This part closes the centre of a small four-rotor toy and keeps its motors and circuit board in place. Origin: the toy's vertical axis, at the floor.

- Seat at height 18.4 on a round collar of radius 18.1 with four arms, 6.2 wide, to motors at (±21.5, ±21.5).
- Hold down four 6 mm motor cans, tops at 22. Each has a 1.8 mm neck to 22.7 and pulls up with 0.15 N.
- Hold the board (top at 16.8) on 1.2 mm pins at (±10.3, ±9.2) that end at 18.0.
- Take 1.4 x 4 screws from below at (±14.46, ±12.98). Heads bear at 15; 3.1 mm sockets are open from 16 up.
- Pass a 5 mm lamp on the axis, and two 1.1 mm wires at each end of the y axis, which must not slip.
- Stay below 23.9.
- Show each motor's direction: anticlockwise at (+,+) and (−,−), clockwise at the others.
- Rose-gold metallic look; moulds without side cores.
- 200,000 yearly.

One moulding does four jobs here: lid, motor clamp, board clamp and wire clamp. That saves clips and screws. It is ABS, injection moulded, because ABS takes a metallised coat.

The shell is a low dome with four arms, mostly 1 mm thick. Each arm ends in a cap whose ceiling meets the can at 22 mm. A 2.6 mm hole clears the neck. Four sleeves reach down over the board's pins and stop on the board.

The screw bosses are 2.9 mm across and go down into the sockets, so 3 mm of each screw is in plastic. Because their pattern is not square, the cover will not seat when turned by a quarter.

The wires leave through two gates in the skirt. A rib in each leaves 1.0 mm of height for a 1.1 mm wire and so pinches it. The gates are open at the bottom edge and need no side core. One raised pip on a cap marks a clockwise motor, two an anticlockwise one. Rings and ovals on top are relief.

The model, in FreeCAD:

```python
"""Hub cover."""

import math
import FreeCAD as App
import Part
from FreeCAD import Vector

PITCH = 43                                     # between neighbouring rotors
ARM_R = PITCH / math.sqrt(2)
DECK = 18.4                                    # top of the frame's spokes, pods and collar; the hub cover sits here
WALL = 1.0
PLAY = 0.3                                     # round bought parts that the board carries
THIN = 0.95                                    # roof over the wire gates
SHUT = 3.2                                     # lean of the edges at which a mould's halves pass and shut on each other
ORIGIN, Z = Vector(0, 0, 0), Vector(0, 0, 1)
ROTORS = [(45, 1, 46), (135, -1, 122), (225, 1, 108), (315, -1, 177)]
COLLAR_R = 18.1
BOARD_Z = 16
BOARD_T = 0.8
BOARD_TOP = BOARD_Z + BOARD_T
BOARD_PINS = [(sx * 10.3, sy * 9.2) for sx in (1, -1) for sy in (1, -1)]
BOARD_PIN_D = 1.2
SLEEVE_D = 3.2
ARM_W, BLEND_R = 6.2, 5                        # the arms, and their blends into the hub
POD_D = 7.9
PILOT_D = 1.1
PILOT_L = 3.8
ARM_SCREW = (19.4, -1.05)
LEAD_IN = 0.2
COVER_TOP, COVER_EDGE, CAP_TOP = 23.3, 21, 23
COVER_DOME_R, COVER_ROUND = 17, 0.7
BOSS_D, CAP_HOLE_D, NOTCH_W = 2.9, 2.6, 2.3
RIDGES_R, RIDGE_W, RIDGE_H = (5.4, 7.4, 9.4, 11.4, 13.4), 1.1, 0.35
BAND_R = (14.9, 15.9)
HUB_OVALS, ARM_OVALS, OVAL = (6.2, 9.2, 12.2), (19, 21.9, 24.8), (4, 2.2)
WIRE_GATE = (5.6, 1.8)
WIRE_PINCH = 1
CAN_D, CAN_L, CAN_Z = 6, 15, 7
PIPS, PIP_D, PIP_H, PIP_PITCH = {-1: 1, 1: 2}, 0.9, 0.2, 1.4
CAP_PIP_R = 2.5
LED5_D = 5


def slope(height, angle=1):
    return height * math.tan(math.radians(angle))


def on_arm(angle, along, across, z=0):
    """A point given along and across the arm at that angle."""
    return App.Rotation(Z, angle).multVec(Vector(along, across, z))


def in_arm(k, along, across, z=0):
    """The same for the arm of rotor k, mirrored so that across counts toward the y axis."""
    return on_arm(ROTORS[k][0], along, across * (-1) ** k, z)


def on_arms(shape):
    """Copies of a shape that is drawn along the x axis, one on each arm."""
    return [shape.rotated(ORIGIN, Z, angle) for angle, _, _ in ROTORS]


def line(a, b):
    return Part.LineSegment(a, b).toShape()


def arc(a, b, c):
    return Part.Arc(a, b, c).toShape()


def tapered_box(length, width, height, lean):
    """A box centred on the z axis, its sides leaning inward as they rise."""
    wires = []
    for z in (0, height):
        x, y = length / 2 - slope(z, lean), width / 2 - slope(z, lean)
        wires.append(Part.makePolygon([Vector(-x, -y, z), Vector(x, -y, z), Vector(x, y, z),
                                       Vector(-x, y, z), Vector(-x, -y, z)]))
    return Part.makeLoft(wires, True, True)


def hub_outline(inset, z):
    """The hub with its four arms and their blends, inset from its outer edge."""
    hub, half, blend = COLLAR_R - inset, ARM_W / 2 - inset, BLEND_R + inset
    # centre of a blend, along and across the arm
    across = half + blend
    along = math.sqrt((hub + blend) ** 2 - across ** 2)
    lean = math.atan2(across, along)
    middle = math.radians(225) + lean / 2
    foot = (hub * math.cos(lean), hub * math.sin(lean))
    belly = (along + blend * math.cos(middle), across + blend * math.sin(middle))
    edges = []
    for arm, _, _ in ROTORS:
        right = [on_arm(arm, x, -y, z) for x, y in (foot, belly, (along, half), (ARM_R, half))]
        left = [on_arm(arm, x, y, z) for x, y in (foot, belly, (along, half), (ARM_R, half))]
        edges += [
            arc(right[0], right[1], right[2]),
            line(right[2], right[3]),
            line(right[3], left[3]),
            line(left[3], left[2]),
            arc(left[2], left[1], left[0]),
            arc(left[0], on_arm(arm + 45, hub, 0, z), on_arm(arm + 90, foot[0], -foot[1], z)),
        ]
    return Part.Wire(edges)


def pip_row(hand):
    return [(i - (PIPS[hand] - 1) / 2) * PIP_PITCH for i in range(PIPS[hand])]


def cover_dome(inset, edge=COVER_DOME_R + 0.2):
    """The cover's dome out to the radius edge, inset under its outer face (negative: over it)."""
    rise = COVER_TOP - COVER_EDGE
    radius = (COVER_DOME_R ** 2 + rise ** 2) / (2 * rise)

    def point(r):
        return Vector(r, 0, COVER_TOP - radius + math.sqrt((radius - inset) ** 2 - r * r))

    top, rim = point(0), point(edge)
    sides = Part.makePolygon([rim, Vector(edge + 0.05, 0, DECK), Vector(0, 0, DECK), top])
    profile = Part.Wire([arc(top, point(edge / 2), rim)] + sides.Edges)
    return Part.Face(profile).revolve(ORIGIN, Z, 360)


def cover_room():
    """The hollow under the hub, arms and caps of the cover, and the gates for the sensor wires."""
    room = Part.Face(hub_outline(WALL + 0.05, DECK)).extrude(Vector(0, 0, COVER_EDGE - WALL - DECK))
    room = room.fuse(cover_dome(WALL, COVER_DOME_R - 0.5)).removeSplitter()
    can = Part.makeCone(CAN_D / 2 + 0.12, CAN_D / 2 + 0.05, CAN_Z + CAN_L - DECK, Vector(ARM_R, 0, DECK))
    room = room.multiFuse(on_arms(can)).removeSplitter()
    gate = tapered_box(WIRE_GATE[0] + slope(WIRE_GATE[1], SHUT), 2 * COLLAR_R + 2, WIRE_GATE[1], SHUT)
    room = room.fuse(gate.translated(Vector(0, 0, DECK))).removeSplitter()
    width = WIRE_GATE[0] + 0.4
    pinches = [Part.makeBox(width, WALL, WIRE_GATE[1],
                            Vector(-width / 2, side * (COLLAR_R - 0.6) - WALL / 2, DECK + WIRE_PINCH))
               for side in (1, -1)]
    return room.cut(pinches)


def cap_notches():
    """Three notches in the shoulder of each motor cap."""
    notch = tapered_box(2 - 2 * slope(1, SHUT), NOTCH_W - 2 * slope(1, SHUT), 3, -SHUT)
    notch = notch.translated(Vector(CAN_D / 2 + 0.35, 0, COVER_EDGE))
    notches = []
    for angle in (-90, 0, 90):
        notches += on_arms(notch.rotated(ORIGIN, Z, angle).translated(Vector(ARM_R, 0, 0)))
    return notches


def slot(r, length, width, height):
    """A straight slot across the x axis at that radius."""
    s, w, z = (length - width) / 2, width / 2, COVER_EDGE
    a, b = Vector(r + w, -s, z), Vector(r + w, s, z)
    c, d = Vector(r - w, s, z), Vector(r - w, -s, z)
    outline = Part.Wire([line(a, b), arc(b, Vector(r, s + w, z), c),
                         line(c, d), arc(d, Vector(r, -s - w, z), a)])
    return Part.Face(outline).extrude(Vector(0, 0, height))


def slot_arc(r, half, width, height):
    """A slot along an arc of that radius, half degrees to each side of the x axis."""
    w, z = width / 2, COVER_EDGE
    a, b = on_arm(-half, r + w, 0, z), on_arm(half, r + w, 0, z)
    c, d = on_arm(half, r - w, 0, z), on_arm(-half, r - w, 0, z)
    outline = Part.Wire([arc(a, Vector(r + w, 0, z), b), arc(b, on_arm(half, r, w, z), c),
                         arc(c, Vector(r - w, 0, z), d), arc(d, on_arm(-half, r, -w, z), a)])
    return Part.Face(outline).extrude(Vector(0, 0, height))


def oval(r, height):
    """Four oval ridges at that radius, one on each diagonal."""
    ring = slot(r, OVAL[0], OVAL[1], height).cut(slot(r, OVAL[0] - 1.4, OVAL[1] - 1.4, height))
    return on_arms(ring)


def make_hub_cover():
    screws = [in_arm(k, *ARM_SCREW, BOARD_Z) for k in range(4)]

    cap = Part.makeCone(POD_D / 2 + 0.14, POD_D / 2 + 0.06, CAP_TOP - DECK, Vector(ARM_R, 0, DECK))
    cap = cap.makeFillet(0.6, [e for e in cap.Edges if e.CenterOfMass.z > CAP_TOP - 0.01])

    # sleeves that hold the board down on its pins, and in each arm a screw boss that is tied to the wall
    inside = []
    under_dome = cover_dome(WALL / 2).fuse(Part.makeCylinder(COVER_DOME_R, DECK + 1))
    for x, y in BOARD_PINS:
        foot = Vector(x, y, BOARD_TOP)
        sleeve = Part.makeCone(SLEEVE_D / 2, SLEEVE_D / 2 + 0.07, COVER_TOP - BOARD_TOP, foot)
        pin = Part.makeCone(BOARD_PIN_D / 2 + 0.15, BOARD_PIN_D / 2 + 0.05, 3, foot)
        inside.append(sleeve.common(under_dome).cut(pin))
    for k, screw in enumerate(screws):
        inside.append(Part.makeCone(BOSS_D / 2 - 0.03, BOSS_D / 2 + 0.05, COVER_EDGE - 0.6 - BOARD_Z, screw))
        tie = Part.makeBox(BOSS_D - 0.4, 1, COVER_EDGE - 0.9 - DECK, Vector(-(BOSS_D - 0.4) / 2, -0.5, 0))
        tie = tie.rotated(ORIGIN, Z, ROTORS[k][0])
        inside.append(tie.translated(in_arm(k, ARM_SCREW[0], ARM_SCREW[1] - 1.2, DECK)))

    # a band near the edge, concentric arcs between the arms, and a row of ovals along each diagonal
    base = Vector(0, 0, COVER_EDGE)
    band = Part.makeCylinder(BAND_R[1], 4, base).cut(Part.makeCylinder(BAND_R[0], 4, base))
    rows = []
    for r in RIDGES_R:
        half = 45 - math.degrees(math.asin((OVAL[0] / 2 + 1.2) / r))
        ridge = slot_arc(r, half, RIDGE_W, 4)
        rows += [ridge.rotated(ORIGIN, Z, angle) for angle in (0, 90, 180, 270)]
    for r in HUB_OVALS:
        rows += oval(r, 4)
    ridges = band.multiFuse(rows).common(cover_dome(-RIDGE_H))

    # the sides of the hub and arms have a draft of 1.5 degrees
    cover = Part.makeLoft([hub_outline(0, DECK), hub_outline(slope(COVER_EDGE - DECK, 1.5), COVER_EDGE)], True, True)
    cover = cover.makeFillet(COVER_ROUND, [e for e in cover.Edges if e.CenterOfMass.z > COVER_EDGE - 0.01])
    cover = cover.multiFuse([cover_dome(0), ridges]).removeSplitter()
    cover = cover.multiFuse(on_arms(cap)).removeSplitter()
    details = []
    for arm, hand, _ in ROTORS:
        for across in pip_row(hand):
            details.append(Part.makeCylinder(PIP_D / 2, PIP_H, on_arm(arm, ARM_R - CAP_PIP_R, across, CAP_TOP)))
    for r in ARM_OVALS:
        details += oval(r, RIDGE_H)
    cover = cover.multiFuse(details).removeSplitter()

    # hoods over the sensor wires
    height, reach = WIRE_GATE[1] + THIN, COLLAR_R + 0.6
    low = (WIRE_GATE[0] + 2 * WALL + 0.1) / 2
    high = low - slope(height, 90 - 88)
    profile = Part.makePolygon([Vector(-low, -reach, DECK), Vector(low, -reach, DECK),
                                Vector(high, -reach, DECK + height), Vector(-high, -reach, DECK + height),
                                Vector(-low, -reach, DECK)])
    hoods = Part.Face(profile).extrude(Vector(0, 2 * reach, 0))
    hoods = hoods.makeFillet(0.5, [e for e in hoods.Edges
                                   if e.CenterOfMass.z > DECK + height - 0.01 and e.Length > reach])
    cover = cover.fuse(hoods).removeSplitter()

    cover = cover.cut(cover_room())
    cover = cover.multiFuse(inside).removeSplitter()
    cover = cover.cut([Part.makeCylinder(PILOT_D / 2, PILOT_L, screw) for screw in screws])
    cover = cover.cut([Part.makeCone(PILOT_D / 2 + LEAD_IN, PILOT_D / 2, LEAD_IN, screw) for screw in screws])
    cover = cover.cut(cap_notches())
    holes = [Part.makeCylinder(LED5_D / 2 + PLAY, 4, base)]
    holes += on_arms(Part.makeCylinder(CAP_HOLE_D / 2, 4, Vector(ARM_R, 0, COVER_EDGE)))
    return cover.cut(holes).removeSplitter()


result = make_hub_cover()
Part.show(result)
```
